A shaft is wanted to carry torque from a flooded reduction box to a side gear on a pool cleaner, 2.1 N m rated and 4.3 N m at motor stall, reversing, at 51 rpm. From its inner end it runs in plain bearings for 8 mm at 0 to 8.5 mm and 39.5 to 47 mm; the gears, with 8.2 mm bores, sit at 8.75 to 23.25 mm and 47.25 to 58.25 mm, and each has a cross slot 4.1 mm wide and 28.4 mm long, open toward the inner end, whose floor is at 14.9 and 51.65 mm. The shaft goes in from the inside with the box open, the outer gear must come off again for service, and 50,000 a year are needed.

Both bearings and both gears suit a plain 8 mm shaft, so nothing needs turning. I cut it to 58 mm and point its ends on a header, in 316 stainless for the pool water. The 0.5 mm chamfers help it through the bushes.

The gears' slots ask for 4 mm cross pins. Their holes lie at 12.8 and 49.55 mm, which leaves 0.1 mm between each pin and its slot's floor. At stall a pin carries 4.3 N m / 8 mm = 540 N in each of its two shear planes, about 43 MPa. The shaft is weakest at the holes: torsion alone gives roughly 75 MPa on what is left of the section.

The two holes differ on purpose. The inner one is reamed to 4 mm, so its pin is pressed in before assembly. The outer one is 4.1 mm. Its pin can only go in once the shaft is through the wall, is then shut in by the gear, and slides out for service.

The part in CadQuery (millimetres):

```python
"""Output shaft. ."""

import cadquery as cq

GEAR_FACE = 10.5
GEAR_WEB = 2.2
BOX_FACE = 14
SHAFT = 8
HUB_PROUD = 0.25
HUB_LENGTH, BOX_HUB_LENGTH = GEAR_FACE + 2 * HUB_PROUD, BOX_FACE + 2 * HUB_PROUD
DRIVE_PIN = 4
SHAFT_BUSH_RIM = 1
BAY = 94
GEAR_SEAT_Y = 116.5
GEAR_Y = GEAR_SEAT_Y + 0.25
PLATE_Y = GEAR_SEAT_Y + HUB_LENGTH + 0.5
BOX_Y = BAY - SHAFT_BUSH_RIM - BOX_HUB_LENGTH - 0.5
BOX_GEAR_Y = BOX_Y + 0.25
OUTPUT_Y = 69.5
OUTPUT_END = PLATE_Y - 0.5
OUTPUT_LENGTH = OUTPUT_END - OUTPUT_Y
OUTPUT_HOLES = [y + (hub - GEAR_WEB) / 2 - DRIVE_PIN / 2 - 0.1 - OUTPUT_Y for y, hub in ((BOX_GEAR_Y, BOX_HUB_LENGTH), (GEAR_Y, HUB_LENGTH))]
OUTPUT_PROFILE = [(0, 0), (SHAFT / 2 - 0.5, 0), (SHAFT / 2, 0.5), (SHAFT / 2, OUTPUT_LENGTH - 0.5), (SHAFT / 2 - 0.5, OUTPUT_LENGTH), (0, OUTPUT_LENGTH)]
OUTPUT_BORES = (DRIVE_PIN, DRIVE_PIN + 0.1)  # H7 for the pressed pin; the outer one, shut in by its gear, comes out for service


def turned(corners):
    """The half section (r, z) turned about z."""
    return cq.Workplane("XZ").polyline(corners).close().revolve(360, (0, 0, 0), (0, 1, 0))


def cross_hole(z, d):
    return cq.Workplane("YZ", origin=(0, 0, z)).circle(d / 2).extrude(SHAFT, both=True)


part = turned(OUTPUT_PROFILE)
for z, d in zip(OUTPUT_HOLES, OUTPUT_BORES):
    part = part.cut(cross_hole(z, d))

result = part
```
